- Carries a laser scanner and two floor sensors behind a slit in a robot's front shell, and closes the bay behind them. 150 a year.
- Datum: midway between the wheels, on the chassis top.
- Four M4 standoffs, 30 mm tall: 152 mm ahead, 55 to either side; 203 ahead, 40 to either side.
- Scanner: 110 g, M3 threads at 43 × 43 mm, centred 184 ahead. Its optics, 22 to 41 mm above its foot, look through the slit, 46 to 76 high. Its cable leaves backward, 51 high.
- Sensor holders: two screws each, 18 mm apart, centred 180 ahead and 146 to either side, turned 12° to look outward. The sensors' cables leave with the scanner's.
- A flat cover lies at 79 high, with M3 screws 121 ahead, in the middle and 150 to either side.
- The shell's inside is curved: 234 ahead in the middle, and about 220 to either side at 141 ahead.

The loads are small, so what counts is one stiff, level seat for scanner and sensors. A single 2 mm aluminium sheet gives floor, back wall and cover ledge with two bends. It is laser cut, so the curved front edge costs no tool.

The floor lies straight on the standoffs, its top 32 mm above the chassis. This puts the scanner's optics at 54 to 73 mm, inside the slit. The front edge follows the shell a few millimetres inside it, and the sheet is about 435 mm wide.

Behind the scanner the sheet turns up to 79 mm. This wall stiffens the wide floor and hides what lies behind. A 20 mm hole in it takes a grommet for the cables of the scanner and both sensors. The top turns back into a ledge with three pressed-in M3 nuts, so the cover screws on from above. Black paint keeps the bay dark behind the slit.

CAD program (CadQuery, mm):

```python
"""Scanner shelf. The origin lies on the ground midway between the wheels, 75 below the chassis top; ahead is -x, up is z."""

import math
import cadquery as cq

SIDES = (-1, 1)  # left, right
FRONT, REAR = -1, 1
CLEAR = {2: 2.4, 3: 3.4, 4: 4.5, 5: 5.5, 6: 6.6}  # ISO 273 medium holes
CLINCH = {3: (4.2, 6.3, 1.5), 4: (5.4, 7.9, 2)}  # self-clinching nuts and standoffs: hole, body, height
BODY = [(56, -236, 239, 243, 2.4, 2.9), (180, -239, 238, 246, 2.4, 2.9), (320, -233, 227, 240, 2.4, 2.9), (470, -219, 206, 220, 2.35, 2.9),
        (600, -201, 180, 197, 2.3, 2.85), (720, -180, 151, 172, 2.2, 2.8), (802, -163, 130, 154, 2.2, 2.8), (832, -151, 122, 146, 2.2, 2.8),
        (858, -120, 115, 132, 2.2, 2.8), (876, -94, 110, 120, 2.2, 2.8)]
SEAM_X = -64
DRAFT = 2.7
CASTOR_H = 65
CHASSIS_T = 10  # thickness of the chassis plate
CHASSIS_Z = CASTOR_H + CHASSIS_T
CLIFF_BOLTS = 18
FRONT_CLIFF = (-200, 150, 128)
CLIFF_TOE = 12
CLIFF_FOOT = 20
SHELF_POSTS, SHELF_POST_L, SHELF_X, SHELF_TOP, SHELF_T = [(x, s * y) for x, y in ((-152, 55), (-203, 40)) for s in SIDES], 30, -135, 154, 2
SHELF_Z = CHASSIS_Z + SHELF_POST_L
SCANNER_X, SCANNER_BOLTS, SCANNER_LEAD = -184, 43, (0, 126)
HOOD_BOLTS = [(SHELF_X + 14, y) for y in (-150, 0, 150)]
GROMMET_HOLE = 20


def blend(rows, x):
    """The row at x, on curves that pass through the given rows and never overshoot them."""
    k = min(max(sum(r[0] <= x for r in rows) - 1, 0), len(rows) - 2)
    rate = lambda i: [(b - a) / (rows[i + 1][0] - rows[i][0]) for a, b in zip(rows[i], rows[i + 1])]
    slope = lambda i: rate(0) if i == 0 else rate(i - 1) if i == len(rows) - 1 else [2 * p * q / (p + q) if p * q > 0 else 0 for p, q in zip(rate(i - 1), rate(i))]
    h = rows[k + 1][0] - rows[k][0]
    t = (x - rows[k][0]) / h
    return [(1 + 2 * t) * (1 - t) ** 2 * a + t * (1 - t) ** 2 * h * p + t * t * (3 - 2 * t) * b + t * t * (t - 1) * h * q
            for a, b, p, q in zip(rows[k], rows[k + 1], slope(k), slope(k + 1))][1:]


def solve(gap, low, high):
    """Where gap changes its sign between low and high."""
    first = gap(low) > 0
    for _ in range(26):
        middle = (low + high) / 2
        low, high = (middle, high) if (gap(middle) > 0) == first else (low, middle)
    return middle


def squircle(angle, n):
    """A point of the unit superellipse: n = 2 is a circle, 6 nearly a square."""
    c, s = math.cos(angle), math.sin(angle)
    r = (abs(c) ** n + abs(s) ** n) ** (-1 / n)
    return r * c, r * s


def grid(dx, dy, x=0, y=0):
    return [(x + a * dx / 2, y + b * dy / 2) for a in SIDES for b in SIDES]


def holes(plane, points, d, depth):
    """Cutters for holes that start at these points of the workplane and run along its normal."""
    return plane.pushPoints(points).circle(d / 2).extrude(depth)


def skin_point(half, angle, z):
    """On the front or rear half; the angle runs from 0 at the right seam to pi at the left one."""
    front, back, width, *full = blend(BODY, z)
    depth = abs((back if half == REAR else front) - SEAM_X)
    across, along = squircle(angle, full[half == REAR])
    return cq.Vector(SEAM_X + half * depth * along, (width - math.tan(math.radians(DRAFT)) * depth * along) * across, z)


def skin_normal(half, angle, z):
    round_it = skin_point(half, angle + 0.001, z) - skin_point(half, angle - 0.001, z)
    return (skin_point(half, angle, z + 0.1) - skin_point(half, angle, z - 0.1)).cross(round_it).normalized() * half


def skin(half, angle, z, lift=0):
    """The point at height z that lies so far outside the skin."""
    start = z
    for _ in range(3):
        point = skin_point(half, angle, start) + skin_normal(half, angle, start) * lift
        start += z - point.z
    return cq.Vector(point.x, point.y, z)


CLIFF_HOLDERS = [cq.Location((FRONT_CLIFF[0], s * FRONT_CLIFF[1], 0), (0, 0, 1), -s * CLIFF_TOE) for s in SIDES]
CLIFF_FEET = [cq.Location((CLIFF_FOOT, s * CLIFF_BOLTS / 2, 0)) for s in SIDES]
HOLDER_HEADS = [(p * foot).toTuple()[0][:2] for p in CLIFF_HOLDERS for foot in CLIFF_FEET]


def scanner_bay(back):
    """The plan of the dark bay behind the scanner's slit."""
    corner = solve(lambda a: skin(FRONT, a, SHELF_Z, -7).x - (SHELF_X - 6), 0, 1.5)
    rim = [skin(FRONT, corner + (math.pi - 2 * corner) * k / 6, SHELF_Z, -7).toTuple()[:2] for k in range(7)]
    plan = cq.Workplane("XY").moveTo(*rim[0])
    for k in (0, 2, 4):
        plan = plan.threePointArc(rim[k + 1], rim[k + 2])
    return plan.lineTo(back, rim[-1][1]).lineTo(back, rim[0][1]).close()


SCANNER_HOLES = grid(SCANNER_BOLTS, SCANNER_BOLTS, SCANNER_X)
SHELF_BACK = SHELF_X + 22

ahead, behind = SHELF_X - SHELF_T / 2, SHELF_X + SHELF_T / 2  # faces of the upright wall
floor, lip = SHELF_Z + SHELF_T, SHELF_TOP - SHELF_T
near = cq.selectors.NearestToPointSelector

shelf = (
    cq.Workplane("XZ")
    .polyline([(-240, SHELF_Z), (behind, SHELF_Z), (behind, lip), (SHELF_BACK + 5, lip),
               (SHELF_BACK + 5, SHELF_TOP), (ahead, SHELF_TOP), (ahead, floor), (-240, floor)])
    .close()
    .extrude(240, both=True)
    # inside and outside of the two bends
    .edges(near((ahead, 0, floor)) + near((behind, 0, lip))).fillet(SHELF_T)
    .edges(near((behind, 0, SHELF_Z)) + near((ahead, 0, SHELF_TOP))).fillet(2 * SHELF_T)
    .intersect(scanner_bay(SHELF_BACK).extrude(200))
)

shelf = (
    shelf
    .cut(holes(cq.Workplane("XY", origin=(0, 0, SHELF_Z)), SHELF_POSTS, CLEAR[4], SHELF_T))
    .cut(holes(cq.Workplane("XY", origin=(0, 0, SHELF_Z)), SCANNER_HOLES + HOLDER_HEADS, CLEAR[3], SHELF_T))
    .cut(holes(cq.Workplane("XY", origin=(0, 0, SHELF_TOP)), HOOD_BOLTS, CLINCH[3][0], -SHELF_T))
    .cut(holes(cq.Workplane("YZ", origin=(SHELF_X + SHELF_T, 0, 0)), [SCANNER_LEAD], GROMMET_HOLE, -2 * SHELF_T))
)

result = shelf
```
